A copper contact blade, 74 mm long and 17 mm wide, needs about 40 N pressing it onto a fixed contact near each of its ends, and this spring supplies both forces from behind. Measured from the middle plane of the blade pair, the blade's back is at 4.0 mm when closed and the wall of its slot at 6.8 mm; the slot is 17.6 mm wide, and its wall supports the spring only within about 13 mm of the middle. A 2.5 mm pin crosses the slot there and can locate the spring. When the contact opens, the blade moves 0.25 mm away from the wall. It must last 20,000 operations in a warm, sometimes damp cabinet, and 180,000 are needed a year.

The gap behind the closed blade is only 2.8 mm, which suits a single leaf: 0.8 mm of hard 301 strip with a 2 mm bow as fitted. It is stamped and bowed to 3.5 mm, further than it sits, and the difference of 1.5 mm gives the force: at 40 N and 190 GPa the tapered arm bends 0.8 mm, and the middle, bending between the ends of its flat, tilts the arm by another 0.7 mm at the tip. The program draws the leaf as fitted, so the tool must be made for the 3.5 mm. Stainless strip needs no plating against damp.

The flat back bears on the slot wall, and the two arms reach 25 mm either way to press near the blade's ends. The spring slides into the slot first, and the pin is then pushed through its 2.7 mm hole.

The leaf is 16 mm wide in the middle and tapers to 8 mm at the tips, following the bending moment. The weakest section is at the hole: 40 N × 19 mm on 13.3 × 0.8 mm gives about 540 MPa, which hard strip can carry. The bends have an 8 mm radius, ten thicknesses, so the hard strip does not crack.

CAD program (CadQuery, mm):

```python
"""Blade spring, drawn as fitted.

Y runs along the blade and Z points to the slot wall. Z = 0 is the middle of the
leaf's thickness at its flat, 6.4 mm from the middle plane of the blade pair.
"""

import math

import cadquery as cq

PLAY = 0.1
BODY = 89
PIN_HOLE = 2.7
LEAF_R = 25
LEAF_T = 0.8
LEAF_FLAT = 6
LEAF_BOW = 2
LEAF_W = 16
LEAF_TIP_W = 8
LEAF_BEND = 8


def both_sides(right):
    """Corners (x, y) of an outline, from its right half."""
    return right + [(-x, y) for x, y in reversed(right)]


def leaf_plan(reach):
    return both_sides([
        (LEAF_TIP_W / 2, reach),
        (LEAF_W / 2, LEAF_FLAT - 1),
        (LEAF_W / 2, 1 - LEAF_FLAT),
        (LEAF_TIP_W / 2, -reach),
    ])


t = LEAF_T
r = LEAF_BEND

plan = (
    cq.Workplane("XY")
    .polyline(leaf_plan(LEAF_R - PLAY)).close()
    .moveTo(0, 0).circle(PIN_HOLE / 2)
    .extrude(BODY, both=True)
    .edges("|Z and (>Y or <Y)").fillet(1.5)
)

# side profile: a flat middle with both ends bowed down
slope = math.atan2(LEAF_BOW, LEAF_R - LEAF_FLAT)
shift = t / 2 * math.tan(slope / 2)
rise = t / 2 / math.cos(slope)
profile = both_sides([
    (LEAF_FLAT - shift, -t / 2),
    (LEAF_R, -LEAF_BOW - rise),
    (LEAF_R, -LEAF_BOW + rise),
    (LEAF_FLAT + shift, t / 2),
])

# the bends have radius r inside and r + t outside
leaf = (
    cq.Workplane("YZ")
    .polyline(profile).close()
    .extrude(BODY, both=True)
    .edges("|X and >Z").fillet(r + t)
    .edges(cq.selectors.BoxSelector((-1, -LEAF_FLAT, -t), (1, LEAF_FLAT, 0)))
    .edges("|X").fillet(r)
)

result = leaf.intersect(plan)
```
